Closes the underside of a small sealed servo. Datum: outer floor, z = 0, middle of the case.

- Meets a metal case, 40.8 × 20.2 mm with R1.5 corners, at z = 3.3. Under the circuit board the case is open 17.4 wide, from x = −1.3 to 15.5.
- A silicone frame, 0.75 wide and 0.8 high, seals that seam at 0.6 high. It needs a 39 × 18.4 rim inside it.
- Four 1.7 mm screws enter from below at (±18, ±7.7). Heads are 3.7 across and 1.1 high, must not stand proud, and each seals on an O-ring of 1.7 × 0.5.
- Motor tags reach down to z = 2.1, with 1 mm wires beside them.
- A circuit board's underside is at z = 4.1, its long edges at y = ±8.6. It needs backing against shocks. A 4 mm foam pad under it stands on this part.
- A rubber grommet for a flat lead, 3.9 × 1.3, leaves at the +x end, centred at z = 1.85. Its inner flange is 7.6 wide and 1 thick. Its body, 6.35 wide and 2.8 high when free, must be squeezed by 0.35 each way.
- Wet, muddy use; 1 m drops.
- 100,000 a year.

The part has to give a flat sealing face, sunk screw heads and room for wires within 3.3 mm. Injection-moulded PA6-GF30 forms all of that in one shot and is stiff enough to squeeze the seal between four screws.

The floor is 1.2 mm, which leaves 0.9 under the motor's tags. A rebate 0.9 wide and 0.6 deep runs round the top edge. The seal lies in it, and the hard rim inside stops the squeeze at 0.6.

The corners stay solid above reliefs 1.2 deep, so the 1.1 mm heads stay 0.1 inside the outer floor and the clamp force goes straight up. Each hole has a gland 0.4 deep, which squeezes the 0.5 O-ring by 20%. The head covers the 2.85 gland. The reliefs are 4.5 long, which keeps their inner walls 0.24 from the heads. A screw can shift 0.1 in its 1.9 hole, and reliefs 4.3 long would leave 0.05 at most, so a head could catch there and not seat.

Four ribs end 0.2 mm below the board: they catch it in a drop but don't hold it off its seat. The end wall has a notch 6 wide for the grommet. Behind it the floor's fillet is cut away, so that the flange lies flat against the wall. The outer walls have 1.5° of draft. The tray's walls, the ribs, the notch and the reliefs have 0.5°, because glass-filled nylon would drag on upright steel; that takes under 0.03 mm a side. The notch has its 6 mm at the top and is 0.04 narrower at its floor, so the grommet is squeezed by 0.35 or slightly more.

The model, in build123d:

```python
"""Bottom cover."""

from functools import cache
from build123d import *

CASE_L = 40.8
CASE_W = 20.2
CASE_R = 1.5
BOTTOM_H = 3.3
SCREW_X, SCREW_Y, SCREW_HOLE = 18, 7.7, 1.9
SCREW_SPOTS = [(i * SCREW_X, j * SCREW_Y) for i in (-1, 1) for j in (-1, 1)]
DECK_W = 18.4
DECK_R = 0.7
LEDGE_DEPTH = 1.8
RELIEF_L, RELIEF_W, RELIEF_H, RELIEF_R, BOTTOM_DRAFT, BOTTOM_EDGE = 4.5, 5.2, 1.2, 1.5, 1.5, 0.3
INNER_DRAFT = 0.5  # on the tray's walls, the ribs, the notch and the reliefs
NOTCH_LAP = 0.05  # the notch starts this far inside the leaning end wall, so that no film is left at the wall's foot
FLOOR_T, FLOOR_R, TRAY_T, RELIEF_T = 1.2, 0.3, 1.6, 0.9
REST_L, REST_W, REST_XS = 4, 1, (2.5, 11.5)  # ribs that enter the metal case and back the board
SEAM_GAP = 0.6
SEAL_INSET = (CASE_W - DECK_W) / 2  # from the case's outside to the rim that stands inside the seal
SCREW_GLAND_D = 2.85
SCREW_GLAND_H = 0.4
GROMMET_W, GROMMET_Z, GROMMET_FLANGE_W, GROMMET_FLANGE_T = 6, 0.85, 7.6, 1
BOARD_W = 17.2
BOARD_T = 1
REST_GAP = 0.2
BOARD_Z = BOTTOM_H + LEDGE_DEPTH - BOARD_T
FLIP = Rot(X=180)


def level(z):
    return Plane.XY.offset(z)


def case_outline(inset=0):
    with BuildSketch() as outline:
        RectangleRounded(CASE_L - 2 * inset, CASE_W - 2 * inset, max(CASE_R - inset, 0.5))
    return outline.sketch


def seal_track(inset, width):
    with BuildSketch() as track:
        add(case_outline(inset))
        RectangleRounded(CASE_L - 2 * (inset + width), CASE_W - 2 * (inset + width), DECK_R, mode=Mode.SUBTRACT)
    return track.sketch


@cache
def make_bottom_cover():
    with BuildPart() as cover:
        with BuildSketch(level(BOTTOM_H)):
            add(case_outline())
        extrude(amount=-BOTTOM_H, taper=BOTTOM_DRAFT)
        chamfer(cover.edges().group_by(Axis.Z)[0], BOTTOM_EDGE)
        with BuildSketch():
            with GridLocations(CASE_L, CASE_W, 2, 2):
                RectangleRounded(2 * RELIEF_L, 2 * RELIEF_W, RELIEF_R)
        extrude(amount=RELIEF_H, taper=INNER_DRAFT, mode=Mode.SUBTRACT)

        # Tray, seal rebate, board rests and grommet notch
        with BuildSketch(level(BOTTOM_H)):
            add(case_outline(TRAY_T))
            with GridLocations(CASE_L, CASE_W, 2, 2):
                RectangleRounded(2 * (RELIEF_L + RELIEF_T), 2 * (RELIEF_W + RELIEF_T), RELIEF_R + RELIEF_T, mode=Mode.SUBTRACT)
        extrude(amount=FLOOR_T - BOTTOM_H, taper=INNER_DRAFT, mode=Mode.SUBTRACT)
        fillet(cover.faces().filter_by(Axis.Z).sort_by_distance((0, 0, FLOOR_T))[0].edges(), FLOOR_R)
        extrude(level(BOTTOM_H) * seal_track(0, SEAL_INSET), amount=SEAM_GAP, dir=(0, 0, -1), mode=Mode.SUBTRACT)
        with BuildSketch(level(FLOOR_T)):
            with Locations([(x, side * (BOARD_W - REST_W) / 2) for x in REST_XS for side in (-1, 1)]):
                Rectangle(REST_L, REST_W)
        extrude(amount=BOARD_Z - REST_GAP - FLOOR_T, taper=INNER_DRAFT)
        with BuildSketch(level(BOTTOM_H)):
            with Locations((CASE_L / 2 - TRAY_T - NOTCH_LAP, 0)):
                Rectangle(2 * TRAY_T, GROMMET_W, align=(Align.MIN, Align.CENTER))
        extrude(amount=GROMMET_Z - BOTTOM_H, taper=INNER_DRAFT, mode=Mode.SUBTRACT)
        with BuildSketch(level(BOTTOM_H)):
            with Locations((CASE_L / 2 - TRAY_T, 0)):
                Rectangle(GROMMET_FLANGE_T, GROMMET_FLANGE_W, align=(Align.MAX, Align.CENTER))
        extrude(amount=FLOOR_T - BOTTOM_H, taper=INNER_DRAFT, mode=Mode.SUBTRACT)
        with Locations([Pos(x, y, RELIEF_H) * FLIP for x, y in SCREW_SPOTS]):
            CounterBoreHole(SCREW_HOLE / 2, SCREW_GLAND_D / 2, SCREW_GLAND_H)
    return cover.part


result = make_bottom_cover()
```
